Coolant must stay out of the joint between a motor's plastic end cap and its cast rear bracket. Positions are from the motor's axis, in mm.

- The cap's rim is an octagon, 168.5 across flats. Its cavity is about 155 across flats, drawn in round the corners: to 10 from each cap screw's centre and 13 from each bolt notch's centre.
- All those centres lie at 85 radius, in the octagon's eight corners by turns.
- In the middle of one flat, a pocket under the cap's connector opens through the rim. There the cavity reaches 81.3 from the axis over a width of 21.4, and 78.8 over 36.
- Each of the four cap screws passes a round stop on the cap, 9 across and 1 high, which meets the bracket and sets the gap.
- The bracket's four bolt notches are 17 wide and open outwards.
- The bracket is painted but its face is machined; the cap is moulded and may warp slightly.
- The cap is taken off for service, and the seal should stay on it.
- 5,000 a year.

The stops hold the gap at 1 mm whatever the screws do, so the seal has to be soft enough to fill it without bowing the plastic rim between four screws. I use self-adhesive closed-cell sponge, 1.5 thick, which is squeezed by a third and follows some warp. The adhesive keeps it on the cap.

It is cut flat on a steel-rule die, since the outline is all there is to make. The band is 6.75 wide along the flats.

At the screws I don't punch holes. A 9.5 wide cut, open to the outside, passes round each stop, so the seal runs inside the screw and coolant that creeps down the thread is still outside. About 5 mm of sponge is left there.

At the bolt notches the inner edge swings in to 13 from the notch's centre. The notch itself takes 8.5, so a land of 4.5 remains.

The narrowest place in the seal is at the connector's pocket. The sponge ends at 84.25 from the axis and the pocket reaches 81.3, so the rim squeezes only 2.95 of the band there, over a length of 21.4. That is still about twice the sponge's thickness; the rest of the band hangs free over the pocket.

The part in OpenSCAD (millimetres):

```openscad
// Cap gasket.

$fn = 96;

SPONGE_T = 1.5;
BODY_EDGE = 2;
CORNER_R = 85;  // tie bolts and cap screws take turns in the eight corners
TIE_ANGLES = [for (k = [0:3]) 67.5 + 90 * k];
FREE_ANGLES = [for (a = TIE_ANGLES) a - 45];
NOTCH_R = 8;  // round the tie bolts' heads
CAP_LIP_AF = 168.5;
CAP_AF = 161;
FLUTE_R = 7;
FLUTE_SHOULDER = 6;
CAP_WALL = 3;
CAP_STOP_D = 9;
SEAL_LAND_R = NOTCH_R + 5;  // the wall is thicker round the tie bolts' notches, so that the gasket keeps a land of 4.5 there

module at_polar(radius, angles) {
    for (a = angles)
        rotate(a) translate([radius, 0]) children();
}

module round_corners(r) {
    offset(r = r) offset(delta = -r) children();
}

module octagon(across) {
    rotate(22.5) circle(r = across / 2 / cos(22.5), $fn = 8);
}

// The fluted octagon of the cap, so far inside its root.
module cap_outline(inset) {
    round_corners(FLUTE_SHOULDER - inset)
        difference() {
            octagon(CAP_AF - 2 * inset);
            at_polar(CORNER_R, concat(FREE_ANGLES, TIE_ANGLES))
                circle(r = FLUTE_R + inset);
        }
}

module slot(separation, height) {
    hull()
        for (x = [-separation / 2, separation / 2])
            translate([x, 0]) circle(d = height);
}

linear_extrude(height = SPONGE_T)
    difference() {
        round_corners(BODY_EDGE) octagon(CAP_LIP_AF);
        difference() {
            cap_outline(CAP_WALL);
            at_polar(CORNER_R, TIE_ANGLES) circle(r = SEAL_LAND_R);
        }
        at_polar(CORNER_R + CAP_STOP_D / 2, FREE_ANGLES)
            slot(CAP_STOP_D, CAP_STOP_D + 0.5);  // passes inside each stop
    }
```
